Holds the two AA cells of a small robot car, on top of its circuit board.

- Cells: IEC R6, up to 14.5 x 50.5 mm, side by side, pointing opposite ways. Children change them by hand, and the car may be turned over.
- Contacts on the end walls, on the cells' axes: brass eyelets, 2.6 mm body, riveted through about 1 mm of wall. At each plus end the eyelet's flange stands 0.9 mm off the wall. At each minus end a spring needs 3.5 mm.
- The cell's pip must not catch on the flange.
- Two leads, 1.2 mm thick, leave through one end wall, below the contacts.
- Room on the board: 35 mm along the car, between trimmers and brackets, and 67 mm across, between the wheels.
- Underneath it is flat, for tape of 30 x 54 mm. Some users will prefer screws.
- 100,000 a year.

Inside length follows from the stack: 50.5 mm of cell, 0.9 of flange and 3.5 of spring make 54.9 mm. With 1.3 mm end walls the holder is 57.5 mm long. Two bays of 14.6 mm and thin side walls make it 31.4 mm wide, inside the 35 mm allowed.

It is one ABS moulding, because the cells can then be held by springy lips. The side walls stop at 7.2 mm, low enough for fingers, and two lips on each side curl 2.4 mm in over the cell. Beside a 14.0 mm neighbour they leave at most 13.6 mm, so such a cell has to be snapped past them.

Over each plus contact a 30° ramp, as deep as the flange, leads the pip onto it. Lips and ramps are undercuts, so the floor is open below them and the mould forms them from underneath.

Spot faces bring the end walls to 1.0 mm for the eyelets. Both end walls have two 2 mm lead holes, so both are alike. Two 2.4 mm floor holes are meant for countersunk M2 screws. They lie right under the cells, where a 14.5 mm cell has 0.1 mm to spare, and in a plain hole even a countersunk head would stand 1.0 mm above the floor. So both are countersunk from above, at 90° and 4.4 mm wide, and the heads lie flush. The countersink goes 1.0 mm into the 1.1 mm floor; with a 2.2 mm hole it would go right through and leave a sharp edge.

The part in CadQuery (millimetres):

```python
"""Cell holder."""

import math
import cadquery as cq

RIGHT, LEFT = -1, 1
SIDES = (RIGHT, LEFT)
DRAFT = 0.6
LEAN = math.tan(math.radians(DRAFT))
SMALL_EDGE = 0.3  # lead-ins and broken edges
HOLDER_L = 57.5
HOLDER_H = 13.8
HOLDER_WALL = 1.1
HOLDER_END = 1.3
HOLDER_FLOOR = 1.1
HOLDER_CORNER = 4.5
BAY_D = 14.6
HOLDER_W, CELL_Z = 2 * (BAY_D + HOLDER_WALL), HOLDER_FLOOR + BAY_D / 2
END_Y = HOLDER_L / 2 - HOLDER_END  # the end walls' inner faces
SIDE_H, LIP_H, LIP_Y, LIP_SLOPE, LIP_CORNER, HOLDER_EDGE = 7.2, HOLDER_H, (9.5, 25), 1.2, 1.2, 0.4  # the lips curl far enough to grip a cell of 14.0
LIP_WINDOW, SHUT_OFF = 3.2, 3  # the floor is open under each lip
DIVIDER, FLOOR_HOLE, FLOOR_SINK = (1, 0.8), 2.4, 4.4  # for countersunk M2 screws, whose heads lie flush under the cells
RAMP_W, RAMP_Z, RAMP_ANGLE, RAMP_WINDOW = 5, CELL_Z + 2.9, 30, 1.8  # over each plus contact: it leads the cell's pip onto the eyelet
CONTACTS = {"minus": (-BAY_D / 2, RIGHT), "plus": (BAY_D / 2, RIGHT), "bridge": (-BAY_D / 2, LEFT)}
WIRE_HOLE_X, WIRE_HOLE_Z, WIRE_HOLE = 2.6, 4.4, 2
SPOT_FACE = (5, 0.2)  # outside, round each eyelet's hole
EYELET_GRIP = HOLDER_END - CELL_Z * LEAN - SPOT_FACE[1]  # the end wall at the cells' axis
EYELET_HOLE = 2.7
EYELET_T = 0.4
TAG_T = 0.5


def side_wall_x(z):
    return HOLDER_W / 2 - z * LEAN


def round_cell(radius, angle):
    """A point (x, z) round the front cell's axis."""
    return BAY_D / 2 + radius * math.cos(angle), CELL_Z + radius * math.sin(angle)


def holder_lips():
    """The front wall's two curls over the cell."""
    outer = side_wall_x(CELL_Z) - BAY_D / 2
    height = LIP_H - SIDE_H
    tongues = (
        cq.Sketch()
        .push([(side * sum(LIP_Y) / 2, SIDE_H + height / 2) for side in SIDES])
        .trapezoid(LIP_Y[1] - LIP_Y[0], height, math.degrees(math.atan2(height, LIP_SLOPE)))
        .reset()
        .vertices(">Y")
        .fillet(LIP_CORNER)
    )
    return (
        cq.Workplane("XZ")
        .moveTo(BAY_D, 0)
        .lineTo(side_wall_x(0), 0)
        .lineTo(side_wall_x(CELL_Z), CELL_Z)
        .threePointArc(round_cell(outer, math.pi / 4), (BAY_D / 2, CELL_Z + outer))
        .lineTo(BAY_D / 2, CELL_Z + BAY_D / 2)
        .threePointArc(round_cell(BAY_D / 2, math.pi / 4), (BAY_D, CELL_Z))
        .close()
        .extrude(HOLDER_L, both=True)
        .intersect(cq.Workplane("YZ").placeSketch(tongues).extrude(HOLDER_W))
    )


def lip_windows():
    """The room under the front wall's curls, which is moulded from below."""
    tip_angle = math.asin((LIP_H - CELL_Z) / (BAY_D / 2))
    tip = BAY_D / 2 + math.sqrt((BAY_D / 2) ** 2 - (LIP_H - CELL_Z) ** 2)
    openings = (
        cq.Sketch()
        .push([(side * sum(LIP_Y) / 2, HOLDER_H / 2) for side in SIDES])
        .trapezoid(LIP_Y[1] - LIP_Y[0] + LIP_SLOPE, HOLDER_H, 90 - SHUT_OFF)
        .reset()
    )
    return (
        cq.Workplane("XZ")
        .moveTo(tip, LIP_H)
        .lineTo(BAY_D - LIP_WINDOW, 0)
        .lineTo(side_wall_x(-CELL_Z) - HOLDER_WALL, 0)
        .lineTo(BAY_D, CELL_Z)
        .threePointArc(round_cell(BAY_D / 2, tip_angle / 2), (tip, LIP_H))
        .close()
        .extrude(HOLDER_L, both=True)
        .intersect(cq.Workplane("YZ").placeSketch(openings).extrude(HOLDER_W))
    )


def holder_ramp():
    """On the right end wall, over the plus contact; it stands as far out as the eyelet's flange."""
    out = TAG_T + EYELET_T
    return (
        cq.Workplane("YZ", origin=(CONTACTS["plus"][0], -END_Y, RAMP_Z))
        .polyline([
            (out, 0),
            (-SMALL_EDGE, (out + SMALL_EDGE) / math.tan(math.radians(RAMP_ANGLE))),
            (-SMALL_EDGE, CELL_Z - RAMP_Z),
            (out, CELL_Z - RAMP_Z),
        ])
        .close()
        .extrude(RAMP_W / 2, both=True)
    )


def ramp_window():
    """The room under the ramp, which is moulded from below; the riveting anvil comes up through it."""
    spread = RAMP_Z * math.tan(math.radians(SHUT_OFF))
    sections = []
    for z, more in ((0, spread), (RAMP_Z, 0)):
        depth = RAMP_WINDOW + more
        centre = (CONTACTS["plus"][0], LEAN * (z - CELL_Z) - END_Y + depth / 2, z)
        sections.append(cq.Workplane("XY", origin=centre).rect(RAMP_W + 2 * more, depth).val())
    return cq.Workplane(obj=cq.Solid.makeLoft(sections))


def holder_holes():
    """Both end walls are alike: two holes for eyelets, with their spot faces, and two for leads."""
    eyelets = [(side * BAY_D / 2, CELL_Z) for side in SIDES]
    return (
        cq.Workplane("XZ", origin=(0, -END_Y - EYELET_GRIP, 0))
        .pushPoints(eyelets)
        .circle(EYELET_HOLE / 2)
        .extrude(HOLDER_END, both=True)
        .pushPoints(eyelets)
        .circle(SPOT_FACE[0] / 2)
        .extrude(HOLDER_END)
        .pushPoints([(side * WIRE_HOLE_X, WIRE_HOLE_Z) for side in SIDES])
        .circle(WIRE_HOLE / 2)
        .extrude(HOLDER_END, both=True)
    )


holder = (
    cq.Workplane("XY")
    .rect(HOLDER_W, HOLDER_L)
    .extrude(HOLDER_H, taper=DRAFT)
    .edges(">Z")
    .edges("|Y")
    .fillet(HOLDER_CORNER)
    .faces("<Y or >Y")
    .edges("not <Z")
    .fillet(HOLDER_EDGE)
)

# the end walls' inner faces pass through END_Y at the cells' axis
half = [(END_Y + LEAN * (z - CELL_Z), z) for z in (HOLDER_FLOOR, 2 * HOLDER_H)]
between = (
    cq.Workplane("YZ")
    .polyline(half + [(-y, z) for y, z in half[::-1]])
    .close()
    .extrude(HOLDER_W, both=True)
)
half = [
    (DIVIDER[0] / 2, HOLDER_FLOOR + DIVIDER[1]),
    (DIVIDER[0] / 2, HOLDER_FLOOR),
    (BAY_D - LEAN * SIDE_H, HOLDER_FLOOR),
    (BAY_D - LEAN * HOLDER_FLOOR, SIDE_H),
    (HOLDER_W, SIDE_H),
    (HOLDER_W, 2 * HOLDER_H),
]
bays = (
    cq.Workplane("XZ")
    .polyline(half + [(-x, z) for x, z in half[::-1]])
    .close()
    .extrude(HOLDER_L, both=True)
    .intersect(between)
)
holder = holder.cut(bays)

for turn in (0, 180):
    about_z = ((0, 0, 0), (0, 0, 1), turn)
    holder = (
        holder.union(holder_lips().rotate(*about_z))
        .cut(lip_windows().rotate(*about_z))
        .union(holder_ramp().rotate(*about_z))
        .cut(ramp_window().rotate(*about_z))
        .cut(holder_holes().rotate(*about_z))
    )

# for those who screw the holder on
holder = (
    holder.copyWorkplane(cq.Workplane("XY", origin=(0, 0, HOLDER_FLOOR)))
    .pushPoints([(side * BAY_D / 2, 0) for side in SIDES])
    .cskHole(FLOOR_HOLE, FLOOR_SINK, 90)
)

result = holder
```
